- Turns a tow wire back at the end of a cutting gantry's bridge. The wire pulls torch carriages along.
- Wire: stainless, 3 mm. Its two strands run parallel, 75 mm apart from centre to centre.
- Bearing: one 6000 ball bearing, 10 x 26 x 8 mm, pressed into the pulley. The axle is fixed.
- From the axle's centre, the bridge's end plate is 47 mm away on one side and a sheet cover 56 mm on the other. A mounting block lies 6 mm behind the wire's plane.
- Load: up to 650 N in each strand, so 1,300 N on the bearing. Wire speed up to 590 mm/s, both ways.
- Some metal dust gets in.
- 60 a year.

The strands' distance fixes the size: the wire's centre must run at a radius of 37.5 mm, so the groove's floor lies at 36. That is 24 wire diameters across, gentle enough for a rope that bends back and forth.

The groove opens to 4 mm at the rim for the 3 mm wire and is 3.5 mm deep, so its flanges stand 0.5 mm above the wire and keep a slack strand in. Each flange is 2 mm thick at the rim. That makes the pulley 8 mm wide, as wide as the bearing, and leaves 2 mm to the block. At 79 mm across it clears the end plate by 7.5 mm.

On a floor rounded to fit it, the wire presses with 1,300 / (72 x 3) = 6 MPa, and aluminium 6061 is enough. So the floor has a radius of 1.6 mm, a little over the wire's own 1.5. A flat floor would miss this: at 650 / 36 = 18 N per mm of length, even a solid 3 mm wire would touch it on a strip only 0.05 mm wide, with some 370 MPa, and the rope's thin outer wires would press harder still. They would dent the floor, and the rope would flatten and wear. The pulley is turned from bar and parted off. The 25.99 mm bore grips the bearing's outer ring.

CAD program (FreeCAD, mm):

```python
"""Wire pulley."""

import math

import FreeCAD as App
import Part
from FreeCAD import Vector

WIRE_Z = (-140, -65)
PULLEY_R = (WIRE_Z[1] - WIRE_Z[0]) / 2
PULLEY_SEAT = 25.99  # M7 for a 6000 bearing
GROOVE_R = 1.6  # a little over the wire's own radius
GROOVE_ROOT = PULLEY_R - 8.27  # where the flanks would meet; the rounded floor's lowest point is then at PULLEY_R - 1.5


def make_wire_pulley():
    # the groove's floor is an arc tangent to both flanks
    slope = math.atan2(2, PULLEY_R + 2 - GROOVE_ROOT)
    centre = GROOVE_ROOT + GROOVE_R / math.sin(slope)
    x = centre - GROOVE_R * math.sin(slope)
    z = GROOVE_R * math.cos(slope)
    floor = Part.Arc(Vector(x, 0, -z), Vector(centre - GROOVE_R, 0, 0), Vector(x, 0, z))

    sides = Part.makePolygon([
        Vector(x, 0, z),
        Vector(PULLEY_R + 2, 0, 2),
        Vector(PULLEY_R + 2, 0, 4),
        Vector(PULLEY_SEAT / 2, 0, 4),
        Vector(PULLEY_SEAT / 2, 0, -4),
        Vector(PULLEY_R + 2, 0, -4),
        Vector(PULLEY_R + 2, 0, -2),
        Vector(x, 0, -z),
    ])
    profile = Part.Face(Part.Wire([floor.toShape()] + sides.Edges))
    return profile.revolve(Vector(0, 0, 0), Vector(0, 0, 1), 360)


result = make_wire_pulley()
Part.show(result)
```
